Where a robot's cables come up through the middle of its turning column, they must be gripped exactly on the axis. Right behind that, part of them turns down again and needs a second grip. One bracket is to hold both.

Datum: the column's axis, and the face of a round pad, 45 mm in diameter, whose centre is 72.5 mm from the axis. The pad has two M8 threads 28 mm apart, square to the radius. A cable tube of 70 mm diameter ends on the axis, 2 mm below the pad's face.

Both grips are bought clamps for vertical lines. The base is 98 mm wide and 30 mm high, the line lies 40 mm off the base, and two M6 screws sit 82 mm apart. The clamps' middle is 91.5 mm above the pad.

The cables can pull sideways with 250 N. Splash-proof finish; 400 a year.

The first clamp must put its line on the axis, so the face behind it has to stand 40 mm from the axis. An upright there, with the second clamp on its back, serves both grips with one pair of screws. The foot runs back to the pad and stays 5 mm clear of the cable tube.

The blank is laser-cut from 5 mm S235 and bent once. The foot and stem are 50 mm wide. Only the top 30 mm widens, to 102 mm, because the clamps' bases are 98 mm wide.

A sideways pull of 250 N at 91.5 mm bends the foot with 22.9 N m. Across the two M8 holes 32 mm of width is left, which gives about 170 MPa against a yield of 235. That is the weakest section; the full-width stem sees about 110.

The bracket is powder-coated.

The model, in build123d:

```python
"""Harness bracket. The foot starts at x = 0 and lies on the pad's face at z = 0; the column's axis is upright at x = 86.5, y = 0."""

import math
from typing import NamedTuple
from build123d import *

Z = Vector(0, 0, 1)
CLEAR = {3: 3.4, 4: 4.5, 5: 5.5, 6: 6.6, 8: 9, 10: 11, 12: 13.5, 16: 17.5, 20: 22}


class Strap(NamedTuple):
    """A bent strip along x, as wide as y. legs: lengths of its middle line from corner to corner; a positive bend folds up."""
    legs: tuple
    bends: tuple
    width: float
    thick: float
    tabs: list  # leg, from, to, width
    holes: list  # leg, along it, across it, diameter

    @property
    def radius(self):  # inside the bends
        return self.thick + 1


class Clamp(NamedTuple):
    """A split ring on a base. height: of the ring's middle; screws: from the middle."""
    bore: float
    outside: float
    height: float
    screws: float

    @property
    def length(self):
        return 2 * self.screws + 16


def cos(angle):
    return math.cos(math.radians(angle))


def sin(angle):
    return math.sin(math.radians(angle))


CONDUIT = 42.5
CONDUIT_CLAMP, CENTRE_CLAMP = Clamp(CONDUIT, 60, 34, 35), Clamp(54.5, 72, 40, 41)  # two of the second stand back to back, one on the column's axis
CLAMP_SCREWS, CENTRE_SCREWS = [(-clamp.screws, clamp.screws) for clamp in (CONDUIT_CLAMP, CENTRE_CLAMP)]
STRAP = 50
FOOT_SCREWS = 14
FOOT_HOLES = [(0, 14, w, CLEAR[8]) for w in (-FOOT_SCREWS, FOOT_SCREWS)]
HARNESS_STRAP = Strap((44, 104), (90,), STRAP, 5, [(1, 74, 104, CENTRE_CLAMP.length + 4)], FOOT_HOLES + [(1, 89, w, CLEAR[6]) for w in CENTRE_SCREWS])


def corner_arc(before, corner, after):
    """Start, middle and end of the arc that rounds a (u, v, radius) corner; a sharp corner is one point."""
    at = Vector(*corner[:2])
    if len(corner) < 3:
        return [at]
    back, on = [(Vector(*p[:2]) - at).normalized() for p in (before, after)]
    half = math.radians(back.get_angle(on) / 2)
    reach = corner[2] / math.tan(half)
    return [at + back * reach, at + (back + on).normalized() * corner[2] * (1 / math.sin(half) - 1), at + on * reach]


def corner_arcs(points):
    return [corner_arc(points[k - 1], p, points[(k + 1) % len(points)]) for k, p in enumerate(points)]


def outline(points, plane=Plane.XY):
    """A face through (u, v) corners; a third figure rounds that corner."""
    corners = corner_arcs(points)
    with BuildSketch(plane) as sketch:
        with BuildLine():
            for before, corner in zip(corners[-1:] + corners, corners):
                if (corner[0] - before[-1]).length > 1e-6:
                    Line(before[-1], corner[0])
                if len(corner) > 1:
                    ThreePointArc(*corner)
        make_face()
    return sketch.sketch


def oblong(width, height, radius, plane):
    with BuildSketch(plane) as sketch:
        RectangleRounded(width, height, radius)
    return sketch.sketch


def strap_legs(strap):
    """A plane at the start of each leg, on the strip's middle line."""
    planes, at, heading = [], Z * strap.thick / 2, 0
    for length, bend in zip(strap.legs, (*strap.bends, 0)):
        planes.append(Plane(at, (cos(heading), 0, sin(heading)), (-sin(heading), 0, cos(heading))))
        at, heading = at + planes[-1].x_dir * length, heading + bend
    return planes


def on_strap(strap, leg, along, aside=0, face=1):
    """A place on the strip's upper (1) or lower (-1) face, looking out of it."""
    return Location(strap_legs(strap)[leg]) * Pos(along, aside, face * strap.thick / 2) * Rot(0 if face > 0 else 180, 0, 0)


strap = HARNESS_STRAP

legs, faces = strap_legs(strap), []
for side in (1, -1):
    corners = [(legs[0].from_local_coords((0, 0, side * strap.thick / 2)),)]
    for leg, bend in zip(legs[1:], strap.bends):
        corners.append((leg.from_local_coords((side * strap.thick / 2 * math.tan(math.radians(bend / 2)), 0, side * strap.thick / 2)), strap.radius + strap.thick * (side * bend < 0)))
    corners.append((legs[-1].from_local_coords((strap.legs[-1], 0, side * strap.thick / 2)),))
    faces += [(p.X, p.Z, *r) for p, *r in corners][::side]
with BuildPart() as bracket:
    extrude(outline(faces, Plane.XZ), amount=strap.width / 2, both=True)
    for leg, start, end, width in strap.tabs:
        extrude(oblong(end - start, width, 5, Plane(on_strap(strap, leg, (start + end) / 2))), amount=-strap.thick)
    for leg, along, aside, d in strap.holes:
        with Locations(on_strap(strap, leg, along, aside)):
            Hole(d / 2, strap.thick)

result = bracket.part
```
